Design the bar that carries two motors across the tail of a drone, one bar per aircraft, 100 aircraft a year. Take its middle as the datum.

The motor axes stand upright at ±128 mm, and each lifts with up to 6 N. Each motor rests on a pair of plates, 12 mm apart, bolted to the bar with M3 at ±90 and ±109 mm. Fittings under the motor need 14 mm clear around its axis. Another pair of plates, at the same spacing, joins the bar to the tail with M3 bolts at 0 and ±14.2 mm.

A speed controller is taped to the front face on each side, between 42 and 76 mm out; the tape is 9 mm high. It flies in dry air, and every gram counts.

The tape needs a flat front face, and the plates need flat faces 12 mm apart. Square tube gives both with no added brackets. I use 12 x 12 x 1 mm in 6063-T6, which is sawn to length and drilled.

The highest bending is at the outer tail bolts: 6 N x 114 mm = 683 N mm. With the holes deducted the section modulus is about 110 mm³, so the stress is only 6 MPa. A thinner wall would carry it, but the bar weighs just 26 g as it is.

It is 226 mm long. Each end stops 15 mm short of the motor axis, clear of the fittings there, and leaves 4 mm beyond the last bolt's centre. All seven holes are 3.2 mm and run the same way, so the bar is drilled in one setting.

The model, in build123d:

```python
"""Crossbar."""

from build123d import *

TUBE, TUBE_WALL, TUBE_CORNER = 12, 1, 1.2
M3_HOLE = 3.2
BOLT_PITCH = 19
TAIL_HALF = 128
MOTOR_GAP = 15  # from a motor's axis to the end of its tube
T_PITCH = 14.2
T_BOLTS = [(0, 2 * T_PITCH), (0, T_PITCH), (0, 0), (-T_PITCH, 0), (T_PITCH, 0)]
PAD_BOLTS = [(-BOLT_PITCH, 0), (-2 * BOLT_PITCH, 0)]
CROSSBAR_HALF = TAIL_HALF - MOTOR_GAP
CROSSBAR_BOLTS = [x for x, _ in T_BOLTS[2:]] + [side * (TAIL_HALF + x) for side in (-1, 1) for x, _ in PAD_BOLTS]


def tube_section(plane):
    with BuildSketch(plane) as sketch:
        RectangleRounded(TUBE, TUBE, TUBE_CORNER)
        RectangleRounded(TUBE - 2 * TUBE_WALL, TUBE - 2 * TUBE_WALL, TUBE_CORNER - TUBE_WALL, mode=Mode.SUBTRACT)
    return sketch.sketch


with BuildPart() as part:
    extrude(tube_section(Plane.YZ), CROSSBAR_HALF, both=True)
    with Locations(*[(u, 0) for u in CROSSBAR_BOLTS]):
        Hole(M3_HOLE / 2)

result = part.part
```
